A swivelling castor at a mower's tail must also tell when the machine is lifted. Design the upright pin on which it turns. Heights are from the top face of the castor's fork.
- The fork is 3 mm thick and held from below by one M5 × 10 screw.
- The pin turns in two flanged plain bushes of 8 mm bore. Their outer faces lie at 7 and 39 mm.
- When the mower is lifted, the castor drops 10 mm by its own weight and must then be held.
- A reed switch lies with its underside at 57 mm. It closes within 5 mm of a 5 × 3 mm magnet and opens beyond 9.
- Worst load: 20 N upward and 20 N sideways where the tyre meets the ground, 78 mm below the fork's top; the tyre trails by 24 mm.
- Wet grass and grit. 100 a year.

Turning suits a pin with one collar, and 303 stainless cuts freely and stands wet grass.

The shaft is 7.92 mm, so it has 0.08 mm of play in the bushes and falls freely. A 12 mm collar, 7 mm high, stands on the fork and carries the load into the lower bush. At 49 mm a groove takes an E-clip. It sits 10 mm above the upper bush and so ends the drop.

The tip is at 55 mm, with the magnet glued flush in a 5.1 mm pocket. That is 2 mm from the switch with the castor on the ground, and 12 mm when it hangs, clear of both switching distances.

The weakest place is at the lower bush, where the M5 thread hollows the shaft. There the two loads bend it with about 1.8 N m. Over a section modulus of 41 mm³ this gives 43 MPa, far below the steel's yield. The thread is 10 mm deep, and the screw uses 7.

The model, in FreeCAD:

```python
"""Castor spindle. z runs up from the ground, so the fork's top, from which the brief counts, lies at 78."""

import FreeCAD as App
import Part
from FreeCAD import Vector

MAGNET = (5, 3)
FORK_TOP = 78
CARRIER_Z = (86, 116)
CASTOR_PIN = 8
CASTOR_BUSH, CASTOR_DROP = (10, 10, 15, 1), 10  # seat, length, flange and its height; how far a castor drops when the mower is lifted
SPINDLE_Z = (CARRIER_Z[0] - CASTOR_BUSH[3], CARRIER_Z[1] + CASTOR_BUSH[3] + CASTOR_DROP, 133)  # collar, clip, tip
CASTOR_HEAD = 12
CLIP_GROOVE = (6, 0.75)
SPINDLE_TAP = (10, 14)
SPINDLE_D = CASTOR_PIN - 0.08
PITCH = {2.5: 0.45, 3: 0.5, 4: 0.7, 5: 0.8, 12: 1, 16: 1.5}


def turned(*profile):
    """A solid of revolution about z through (radius, z) corners."""
    points = [Vector(radius, 0, z) for radius, z in profile]
    face = Part.Face(Part.makePolygon(points + points[:1]))
    return face.revolve(Vector(0, 0, 0), Vector(0, 0, 1), 360)


def clip_groove(z, d=CASTOR_PIN):
    """Corners of the groove for an E-clip DIN 6799 size 6, which lies on z."""
    root, width = CLIP_GROOVE
    return [(d / 2, z), (root / 2, z), (root / 2, z + width), (d / 2, z + width)]


def tapped(shape, point, d, thread, depth):
    """Feature: a blind tapped hole, with the drill's point."""
    core = (d - PITCH[d]) / 2
    hole = turned((0, 0), (d / 2, 0), (d / 2, thread), (core, thread), (core, depth), (0, depth + 0.6 * core))
    return shape.cut(hole.translated(point))


r, head, (collar, clip, tip), pocket = SPINDLE_D / 2, CASTOR_HEAD / 2, SPINDLE_Z, MAGNET[0] / 2 + 0.05
spindle = turned((0, FORK_TOP), (head - 0.3, FORK_TOP), (head, FORK_TOP + 0.3), (head, collar), (r, collar), *clip_groove(clip, 2 * r), (r, tip - 0.5), (r - 0.5, tip),
                 (pocket, tip), (pocket, tip - MAGNET[1]), (0, tip - MAGNET[1] - 0.6 * pocket))
spindle = tapped(spindle, Vector(0, 0, FORK_TOP), 5, *SPINDLE_TAP)

result = spindle
Part.show(result)
```
